Eleven leads and hoses come up through a vertical steel tube in the middle of a robot's turret. The tube has a 72 mm bore and ends flush with the deck. Its top must be closed against dust, splashes and grease, and the leads held apart. Below, they twist up to 175° each way; at this point they should stand still.

Positions from the tube's axis, x / y in mm:
- 15 mm leads at -9/-15, 9/-15 and 10/15
- 12 mm air hoses at -9/16 and -8/1
- 8 mm leads at 19/-3 and -21/5
- 7 mm leads at -23/-13, 23/-13, 23/8 and 6/0

The leads arrive with their plugs already on. Stay below the deck's surface. Yearly need: 300.

A thick rubber disc does the sealing and the holding in one piece. NBR stands grease. At 300 a year a mould is not worth making, so the disc is cut from sheet by water jet; a laser would char and taper the edges of NBR this thick.

It is 72.8 mm across for the 72 mm bore, so it is squeezed by 0.8 mm and stays put without a clamp. At 8 mm thick it grips each lead over a useful length, and it can sit 1 mm below the deck.

Each of the eleven holes has its lead's own diameter. The thinnest web, between a 12 mm hose and a 15 mm lead, is 2.5 mm. At least 6 mm of rubber remains between any hole and the tube. Plugs cannot pass these holes, so the fitter slits the disc to each hole with a knife and closes it round the leads. The slits are not part of the cut blank.

CAD program (build123d, mm):

```python
"""Harness grommet."""

import math
from build123d import *

SHEET, BEND_K = 4, 0.38
TUBE_BORE = 72
TUBE_GROMMET_T = 8
MOTOR_LEADS = [(15, -7.5, 0), (15, 7.5, 0), (7, -18.5, 0), (7, 18.5, 0)]  # J1 and J2 power, J1 and J2 encoder
CONDUIT_LEADS = [[(15, 0, 5), (8, 0, -8), (7, 8, -4), (7, -8, -4)], [(12, 0, 6), (12, 0, -6), (8, -8, 0)]]  # J3 and J4 likewise; air, air and tool signals
MOTOR_WAYS, CONDUIT_WAYS = [(-9, -15), (9, -15), (-23, -13), (23, -13)], [[(10, 15), (19, -3), (23, 8), (6, 0)], [(-9, 16), (-8, 1), (-21, 5)]]


def disc(radius, at=(0, 0)):
    with BuildSketch() as shape:
        with Locations(at):
            Circle(radius)
    return shape.sketch


def bend_frame(bend):
    """X along the bend, at the start of its zone; the zone's width; the height of its axis."""
    (x0, y0), (x1, y1), angle = bend
    zone = math.radians(abs(angle)) * SHEET * (1 + BEND_K)
    return Pos(x0, y0) * Rot(0, 0, math.degrees(math.atan2(y1 - y0, x1 - x0))) * Pos(0, -zone / 2), zone, 2 * SHEET if angle > 0 else -SHEET


def flap(bend):
    """Where the flat beyond a bend comes to lie."""
    frame, zone, axis = bend_frame(bend)
    return frame * Pos(0, 0, axis) * Rot(bend[2], 0, 0) * Pos(0, -zone, -axis) * frame.inverse()


def folded(blank, bends):
    for bend in bends:
        (frame, zone, axis), long = bend_frame(bend), math.dist(*bend[:2])
        halves = blank.cut(frame * Pos(-0.5, 0, -1) * Solid.make_box(long + 1, zone, SHEET + 2)).solids()
        stays, moves = sorted(halves, key=lambda half: half.distance_to((frame * Pos(long / 2, -0.1, 1)).position))
        edge = Face(Wire.make_polygon([(0, 0, 0), (long, 0, 0), (long, 0, SHEET), (0, 0, SHEET)]))
        curve = Solid.revolve(edge, abs(bend[2]), Axis((0, 0, axis), (bend[2], 0, 0)))
        blank = stays.fuse(frame * curve, flap(bend) * moves)
    return blank


def pierced(shape, *holes):
    """A flat with round holes: (points, diameter) for each kind."""
    with BuildSketch() as flat:
        add(shape)
        for points, d in holes:
            with Locations(*points):
                Circle(d / 2, mode=Mode.SUBTRACT)
    return flat.sketch


def harness_grommet_flat():
    holes = [([way], d) for way, (d, _, _) in zip(sum(CONDUIT_WAYS, MOTOR_WAYS), sum(CONDUIT_LEADS, MOTOR_LEADS))]
    return pierced(disc(TUBE_BORE / 2 + 0.4), *holes)  # the knife cuts that let the cables in are left out


flat = harness_grommet_flat()
thickness = TUBE_GROMMET_T
bends = ()

with BuildPart() as piece:
    extrude(flat, thickness)
    if bends:
        add(folded(piece.part.solid(), bends), mode=Mode.REPLACE)

result = piece.part
```
